The blade motor of a robotic mower stands upright on a plastic chassis, over an opening 58 mm across. Something must join the two, because the motor runs hot and its screws would sink into plastic.

All sizes are in mm from the motor's axis. The motor is 63 across, with a 25 mm pilot that points down, four M5 holes on a 45 mm circle, and an O-ring of 55 mm bore in its face. The chassis offers four bosses at (±27, ±36) for 4.2 mm screws. A foam gasket ring, 60 inside and 69 outside, seals from below.

Motor and blade weigh 1.4 kg; allow for bumps of 5 g. Blade torque peaks at 0.6 N m. The underside sees damp air, stirred by the blade. The annual quantity is 5,000.

Heat and clamping both ask for metal, and aluminium carries heat best for its weight. A flat plate of 5052-H32, 3 mm thick, is enough. It is pierced and blanked in one stroke of a compound die, so all the holes keep their places. The alloy stands damp air bare.

A bump of 5 g gives 1.4 × 9.81 × 5 = 69 N. Across the 72 mm between the bosses that is 69 × 72 / 4 = 1,240 N mm. On the section beside the centre hole, 46.8 × 3² / 6 = 70 mm³, the stress is 18 MPa, a tenth of the alloy's yield.

The outline is 72 × 90 mm: wide enough to cover the 69 mm gasket, and 9 mm beyond the boss screws each way. The centre hole is 25.2 mm and centres the motor by its pilot. The motor's screws bear metal on metal, and the blade's draught cools the plate's open underside.

CAD program (CadQuery, mm):

```python
"""Motor plate. It takes the blade motor's screws metal on metal, and gives the motor's heat to the blade's draught."""

import cadquery as cq

MOTOR_PILOT = 25
MOTOR_BOLTS = 45
MOTOR_PLATE, MOTOR_PLATE_T, MOTOR_PLATE_SCREWS = (72, 90), 3, [(x, y) for x in (-27, 27) for y in (-36, 36)]

MOTOR_PLATE_CORNER = 6

result = (
    cq.Workplane("XY")
    .box(*MOTOR_PLATE, MOTOR_PLATE_T, centered=(True, True, False))
    .edges("|Z")
    .fillet(MOTOR_PLATE_CORNER)
    .faces(">Z")
    .workplane(origin=(0, 0, MOTOR_PLATE_T))
    .hole(MOTOR_PILOT + 0.2)
    .polarArray(MOTOR_BOLTS / 2, 45, 360, 4)
    .hole(5.5)
    .pushPoints(MOTOR_PLATE_SCREWS)
    .hole(4.8)
)
```
